A robot hand presses bottles and handles against its palm, so the hard palm cover needs a soft grip surface. The same piece hides the screws that a dealer must reach.

Coordinates x/z in mm, z up from the wrist face, x toward the little finger.

- The cover is a curved plastic wall, 1.5 thick, with ten round 4.6 mm holes at -18.2/81, 17.6/81, 8.8/29.1, 0/82, -27/74, 27/73, 1/61, 24/58, 3/44 and 19/36. The first three also give a driver access to screws inside.
- Hide the cover's screw recesses, 4.3 mm wide, at -18.1/72, 17.2/72, 1/26.5 and 14.8/26.5.
- Keep off the thumb's collar, which reaches x = -4 and z = 63.
- Comes off and goes back by hand, without tools or glue.
- Dry indoor use, handled daily.
- 3,000 a year.

Grip and removal by hand both point to one rubber moulding that holds itself. I choose chloroprene, compression moulded over a core with the palm's curve, so the pad lies flat on the cover.

Ten studs, 4.5 mm thick, enter the cover's holes. Each ends in a barb 5.7 mm across, about half a millimetre wider than the hole all round. It squeezes through and opens behind the wall, and the same softness lets it be stripped from the mould. The barb tapers to 4.1 mm, so it finds its hole.

The base is 0.9 mm thick. Thirteen curved ribs, 2.1 mm wide at 3.5 mm pitch, stand 0.6 mm above it and give edges that grip. A bead along the upper edge stands 1 mm above the base. The outline is an angled shape: broad under the fingers, then narrow down the little-finger side, which covers all four screw recesses and leaves the thumb's collar free.

The part in CadQuery (millimetres):

```python
"""Palm pad."""

import math
import cadquery as cq

DRAFT = 1
PALM = [
    (14, -21, 21.5, -22, 22, 2, 2, 0),
    (21, -28.5, 25.5, -22.5, 22, 2.3, 2.3, 0),
    (29, -32.5, 29, -23, 20.5, 2.7, 2.7, 0),
    (42, -34.5, 33, -23, 16, 3.2, 3.2, 0),
    (56, -36, 35, -22.5, 14.5, 3.4, 3.7, 0),
    (70, -37, 36.5, -21.5, 13.5, 3.6, 3.8, 0),
    (84, -38, 38, -20.5, 13, 3.8, 3.8, 0),
    (97, -37.5, 37.5, -20, 13, 4.1, 4, 0),
    (107, -37.5, 37.5, -19, 13, 4.3, 4, 0),
    (117, -37, 37, -17.5, 13, 4.3, 4, 0),
]
WALL = 1.5
VALLEY_DEPTH, VALLEY_FROM, VALLEY_TO = 1, 72, 104  # the three hollows between the knuckles
PAD_BASE, PAD_RIB, PAD_BEAD, RIB_PITCH, RIB_W, RIB_COUNT, RIB_TOP, RIB_ARC = 0.9, 1.5, 1.9, 3.5, 2.1, 13, 82.5, 130
PAD_OUTLINE = [(-33, 84.7), (-9, 88.5), (11, 86.6), (34, 81), (31.5, 57), (26, 34), (20, 21.5), (-6, 21.5), (-2, 43), (-4.3, 60.5), (-19, 67), (-32, 68)]
BEAD_LINE = [(-29, 83.6), (-4, 86.2), (29.5, 80.2)]  # the bead along the pad's top edge
PAD_STUDS, STUD_D, BARB_D, BARB_H = [(0, 82), (-27, 74), (27, 73), (1, 61), (24, 58), (3, 44), (19, 36)], 4.5, 5.7, 1.2

FINGERS = [("index", 102.5), ("middle", 105), ("ring", 102), ("little", 98)]  # name, height
FINGER_PITCH = 18.6
FAN = 2
KNUCKLES = [((i - 1.5) * FINGER_PITCH, height) for i, (_, height) in enumerate(FINGERS)]


def between_drives(i, z):
    """The place (x, z) midway between two neighbouring finger drives."""
    xs = [KNUCKLES[k][0] + (z - KNUCKLES[k][1]) * math.tan(math.radians((k - 1) * FAN)) for k in (i, i + 1)]
    return round(sum(xs) / 2, 1), z


SHELL_SCREWS = [between_drives(0, 81), between_drives(2, 81), (8.8, 29.1)]
FORWARD = (0, 1, 0)


def running(steps):
    """The distance from the start to each end of the steps."""
    marks = [0]
    for step in steps:
        marks.append(marks[-1] + step)
    return marks


def step_at(marks, s):
    """The index of the step in which the distance s lies."""
    return min(sum(mark <= s for mark in marks), len(marks) - 1) - 1


def evenly(rows, count):
    """Rows at even steps, on curves that pass through the given ones and never overshoot them."""
    steps = [math.dist(a[:5], b[:5]) for a, b in zip(rows, rows[1:])]
    rates = [[(v - u) / h for u, v in zip(a, b)] for a, b, h in zip(rows, rows[1:], steps)]
    slopes = [rates[0], *([2 * p * q / (p + q) if p * q > 0 else 0 for p, q in zip(a, b)] for a, b in zip(rates, rates[1:])), rates[-1]]
    marks, out = running(steps), []
    for i in range(count):
        s = i * marks[-1] / (count - 1)
        k = step_at(marks, s)
        t, h = (s - marks[k]) / steps[k], steps[k]
        blend = ((1 + 2 * t) * (1 - t) ** 2, t * t * (3 - 2 * t), h * t * (1 - t) ** 2, h * t * t * (t - 1))
        out.append([sum(w * v for w, v in zip(blend, values)) for values in zip(rows[k], rows[k + 1], slopes[k], slopes[k + 1])])
    return out


def valleys(x, z):
    grown = min(max((z - VALLEY_FROM) / (VALLEY_TO - VALLEY_FROM), 0), 1)
    return VALLEY_DEPTH * math.sin(grown * math.pi / 2) ** 2 * math.cos(math.pi * x / FINGER_PITCH) ** 2 * (abs(x) < 1.5 * FINGER_PITCH)


def section(z, x0, x1, y0, y1, n_back, n_front, mid, spans=26):
    """A rounded outline at height z. n: 2 an ellipse, 6 nearly square. Both halves lean in from the widest line, for draft."""
    x, half, edges = (x0 + x1) / 2, (x1 - x0) / 2, []
    for high, n in ((y0 - mid, n_back), (y1 - mid, n_front)):
        lean = math.tan(math.radians(1.5 * DRAFT)) * abs(high)
        turns = [k * math.pi / 400 for k in range(401)]
        rise = [math.sin(t) ** (2 / n) if 0 < k < 400 else 0 for k, t in enumerate(turns)]
        fine = [(x + (half - lean * r) * math.copysign(abs(math.cos(t)) ** (2 / n), math.cos(t)), mid + high * r) for t, r in zip(turns, rise)]
        run = running(math.dist(a, b) for a, b in zip(fine, fine[1:]))
        points = []
        for k in range(spans + 1):
            s = run[-1] * k / spans
            i = step_at(run, s)
            px, py = (a + (b - a) * (s - run[i]) / (run[i + 1] - run[i]) for a, b in zip(fine[i], fine[i + 1]))
            points.append(cq.Vector(px, py + (valleys(px, z) if high < 0 else 0), z))
        ways = [cq.Vector(-lean, side * high, 0).normalized() * (run[-1] / spans) for side in (1, -1)]
        edges.append(cq.Edge.makeSpline(points, tangents=ways, parameters=list(range(spans + 1)), scale=False))
    return cq.Wire.assembleEdges(edges)


def palm(inset=0.0):
    """The palm's outer body, or the room so far inside it."""
    rows = []
    for k, row in enumerate(PALM):
        a, b = PALM[max(k - 1, 0)], PALM[min(k + 1, len(PALM) - 1)]
        sides = [row[i] + inset * math.hypot(1, (b[i] - a[i]) / (b[0] - a[0])) * (1 if i % 2 else -1) for i in range(1, 5)]
        rows.append((row[0], *sides, *row[5:]))
    return cq.Solid.makeLoft([section(*row) for row in evenly(rows, 22)])


def front_view(y):
    """The workplane at y on which points are (x, z); it extrudes toward the back."""
    return cq.Workplane("XZ", origin=(0, y, 0))


def slot_arc(plane, line, width):
    """A round-ended slot drawn along the arc through three points."""
    points = [cq.Vector(u, v, 0) for u, v in line]
    centre = cq.Edge.makeThreePointArc(*points).arcCenter()
    outer = [p + (p - centre).normalized() * (width / 2) for p in points]
    inner = [p - (p - centre).normalized() * (width / 2) for p in points]
    return (
        plane.moveTo(outer[0].x, outer[0].y)
        .threePointArc(outer[1], outer[2])
        .tangentArcPoint(inner[2], relative=False)
        .threePointArc(inner[1], inner[0])
        .tangentArcPoint(outer[0], relative=False)
        .close()
    )


def peg(x, z, y0, y1, d):
    """A drafted round boss along y, d across at y0, thickening toward y1."""
    length = y1 - y0
    return cq.Solid.makeCone(d / 2, d / 2 + length * math.tan(math.radians(DRAFT)), length, cq.Vector(x, y0, z), cq.Vector(*FORWARD))


def stud_seats():
    """The cover's inner face at each of the pad's studs; three of the holes also let a driver reach the shell's screws"""
    room = palm(WALL)
    front = cq.Workplane(obj=room).faces(">Y").val()
    seats = []
    for x, z in SHELL_SCREWS + PAD_STUDS:
        ray = cq.Edge.makeLine(cq.Vector(x, 0, z), cq.Vector(x, 50, z)).intersect(room)
        point = max((v.Center() for v in ray.Vertices()), key=lambda p: p.y)
        seats.append(cq.Plane(point, None, front.normalAt(point) * -1))
    return seats


outline = cq.Sketch().polygon([PAD_OUTLINE[0], *PAD_OUTLINE[::-1]]).vertices().fillet(4)

rib_field = (
    front_view(1).placeSketch(outline).extrude(-30)
    .faces("<Y").wires().toPending().offset2D(-1.2).extrude(-30, combine=False)
)
ribs = front_view(1)
for k in range(RIB_COUNT):
    rib_line = [
        (-6 + RIB_ARC * math.cos(math.radians(a)), RIB_TOP - k * RIB_PITCH - RIB_ARC + RIB_ARC * math.sin(math.radians(a)))
        for a in (70, 90, 110)
    ]
    ribs = slot_arc(ribs, rib_line, RIB_W)
ribs = ribs.extrude(-30).intersect(rib_field).intersect(cq.Workplane(obj=palm(-PAD_RIB)))

bead = slot_arc(front_view(1.5), BEAD_LINE, RIB_W).extrude(-30).intersect(cq.Workplane(obj=palm(-PAD_BEAD)))

pad = (
    front_view(2).placeSketch(outline).extrude(-30)
    .intersect(cq.Workplane(obj=palm(-PAD_BASE)))
    .union(ribs)
    .union(bead)
    .cut(cq.Workplane(obj=palm()))
)
stud_room = cq.Workplane(obj=palm(-PAD_BASE / 2))
for seat in stud_seats():
    stud = (
        cq.Workplane(seat).workplane(offset=0.4).rect(20, 20).extrude(-10)
        .intersect(cq.Workplane(obj=peg(seat.origin.x, seat.origin.z, seat.origin.y - 2, 30, STUD_D)))
        .intersect(stud_room)
    )
    barb = cq.Solid.makeCone(BARB_D / 2, STUD_D / 2 - 0.2, BARB_H, seat.origin + seat.zDir * 0.1, seat.zDir)
    pad = pad.union(stud).union(cq.Workplane(obj=barb))

result = pad
```
